- Job: right outer wall of a pallet truck's welded frame. Positions are mm forward of the fork heel / mm above floor.
- Outer face 458.4 from the truck's centre; floor clearance at least 15.
- Behind: heel plate, front face at 15.9, up to 174. In front: a shelf and upright web end at 232, web top 180. Above: top plate, underside 223, present only from 126 to 164.
- Above 176 the hood cuts across the wall's plane at 120.
- Three hood fittings pass through this plane at 180 / 170, 137 and 113, diameters 19, 16 and 12. The hood arrives 82 high from the front, then drops.
- Outside: scanner arch, 7 kg, M8 bolts at 87.8 / 40 and 160; its 5 mm cable enters at 87.8 / 96.
- Inside: sensors, M3 at 63 / 43.5, 71.5, 115.5, 143.5. An M10 screw, head 17.5, enters at 36.6 / 62. Once in place it rises with the fork by as much as 63, to 125, its head 2 from the wall.
- Load: up to 2.7 kN upward at 146.
- 300 a year.

The wall has to tie the heel to the front of the frame and still let the hood's fittings drop through it. It is a flat S235 plate, 7.94 mm thick, laser cut and welded in.

A slot 32 mm wide, open at the top, runs down to 100 mm and takes all three fittings. The tongue in front of it stops at 180 mm, because the lowest fitting passes at 113 + 82 − 6 = 189 mm. Behind the slot a post rises to the top plate. It ends 126 mm forward, just short of the hood, and the rest of the plate stays at 174 mm.

At the heel the section is 156 mm deep. If this plate took the whole load, the stress would be 2,690 × 130/32,200 = 11 MPa, so the thickness serves the threads. Arch and sensor holes are tapped after welding, when their positions are final. A 20 mm hole passes the M10 screw's head, and a 14 mm hole takes the cable with its grommet. Left open, the 20 mm hole lets a finger reach the screw's head, which moves up and down with the fork 2 mm behind the wall and can shear it. So a ribbed 20 mm push-in plug must be added to the truck's parts and close the hole once the screw is in. Its flat head bears on the outer face, and its shank is no longer than the plate's 7.94 mm, so it stays clear of the screw. It is levered out with a screwdriver when the screw has to be reached.

CAD program (CadQuery, mm):

```python
"""Right side plate.

x is 0 at the fork heel and negative forward of it, y is the height above the floor, and z runs outward from the plate's inner face.
"""

import cadquery as cq

T5 = 4.76
T8 = 7.94
T16 = 15.88
PORT_Y = -180
TUBE = (20.637, 44.45)
ARCH_Y = -110
ARCH_MID = ARCH_Y + TUBE[1] / 2
ARCH_BOLTS = (40, 160)
ARCH_CABLE_Z = 96
CABLE_HOLE = 14
FRAME_Z = 18
TOP_Z = 231
WALL_TOP = TOP_Z - T8
SHOULDER_Y = -126
SHOULDER_Z = 174
SIDE_FRONT = -232
PORT_NOTCH, PORT_WAY = (PORT_Y - 16, PORT_Y + 16, 100), (434, 180)  # key switch, socket and button come in with the hood, more than 434 from the truck's centre and 180 above the floor, and then down into the notch
HEEL_IN = -T16
OVERRUN, STROKE = 1.5, 60  # the fork works between its two sensors, from this far above the lower stop, and ends as far under the upper one
HEEL_D = 32
HEEL_Z = 62
HEEL_Y = HEEL_IN - T5 - HEEL_D / 2
FLAG_Z = (56, 68)
SENSOR_Y = -63
SENSOR_Z = (FLAG_Z[0] + OVERRUN, FLAG_Z[1] + OVERRUN + STROKE)
SENSOR_EARS = (-14, 14)

SENSOR_SCREWS = [(SENSOR_Y, z + e) for z in SENSOR_Z for e in SENSOR_EARS]


def side_plate(front):
    """front: the corners of its upper front edge."""
    return (
        cq.Workplane("XY")
        .polyline([(SIDE_FRONT, FRAME_Z), (HEEL_IN, FRAME_Z), (HEEL_IN, SHOULDER_Z), (SHOULDER_Y, SHOULDER_Z), (SHOULDER_Y, WALL_TOP), *front])
        .close()
        .extrude(T8)
        .faces(">Z")
        .workplane(origin=(0, 0, 0))
        .pushPoints([(HEEL_Y, HEEL_Z)])
        .hole(20)  # for the heel roller's screw; a push-in plug, still to be added to the truck's parts, must close it afterwards
        .pushPoints([(ARCH_MID, z) for z in ARCH_BOLTS])
        .hole(8)
        .pushPoints(SENSOR_SCREWS)
        .hole(3)
    )


fore, aft, floor = PORT_NOTCH
result = (
    side_plate([(aft, WALL_TOP), (aft, floor + 8), (aft - 8, floor), (fore + 8, floor), (fore, floor + 8), (fore, PORT_WAY[1]), (SIDE_FRONT, PORT_WAY[1])])
    .pushPoints([(ARCH_MID, ARCH_CABLE_Z)])
    .hole(CABLE_HOLE)
)
```
